- Bonds a fleece band to the pleat tips beneath it, round an oil filter pack.
- The band is 32 mm wide and 0.5 mm thick, wound right-handed at 46.2 mm pitch. Its outside diameter is 150 mm and its total height 824 mm.
- Datum: the band's lower end. Metal rims of 151 mm inside diameter cover its first 1 mm and its last 2 mm.
- Three of these share the band's width.
- The bond must follow the band all the way and hold in gear oil from -20 to +90 °C.
- 4,500 a year.

The bond has to reach through the fleece, so I use a polyamide hot melt, laid molten. It soaks into the band and grips the tips below, and it sets as it cools, so the pack can be handled soon after winding.

The bead follows the band's own helix: right-handed, 46.2 mm pitch. It therefore never wanders off the edge into the open gap. It is a thin line, 0.8 mm, which leaves most of the fleece free of glue.

Lying on the band, it measures 151.6 mm across, which would foul the 151 mm rims. So it starts 3 mm above the band's lower end and stops 3 mm short of the top. That leaves 818 mm of height, about 17.7 turns.

The part in FreeCAD (millimetres):

```python
"""Glue bead. z = 0 is the middle of its lower end, 3 mm above the band's lower end."""

import FreeCAD as App
import Part
from FreeCAD import Vector

COLLAR_H = 21
JOINT_Z = 852  # top of the collar that carries the upper rim, from the filter's lower end
FLOOR = 3
CHANNEL_H = 8
MAIN_D = 149
POT_H = 6
WRAP_PITCH = 46.2
WRAP_T = 0.5
BEAD_D = 0.8
BEAD_END = 3
COLLAR_Z = JOINT_Z - COLLAR_H
MAIN_TUBE_H = COLLAR_Z + CHANNEL_H - FLOOR
WRAP_H = MAIN_TUBE_H - 2 * POT_H
BEAD_R, BEAD_TURNS = (MAIN_D + BEAD_D) / 2 + WRAP_T, (WRAP_H - 2 * BEAD_END) / WRAP_PITCH
section = Part.Wire(Part.makeCircle(BEAD_D / 2, Vector(BEAD_R, 0, 0), Vector(0, -1, 0)))

path = Part.Wire(Part.makeLongHelix(WRAP_PITCH, WRAP_PITCH * BEAD_TURNS, BEAD_R, 0).Edges)
coil = path.makePipeShell([section], True, True)

result = coil
Part.show(result)
```
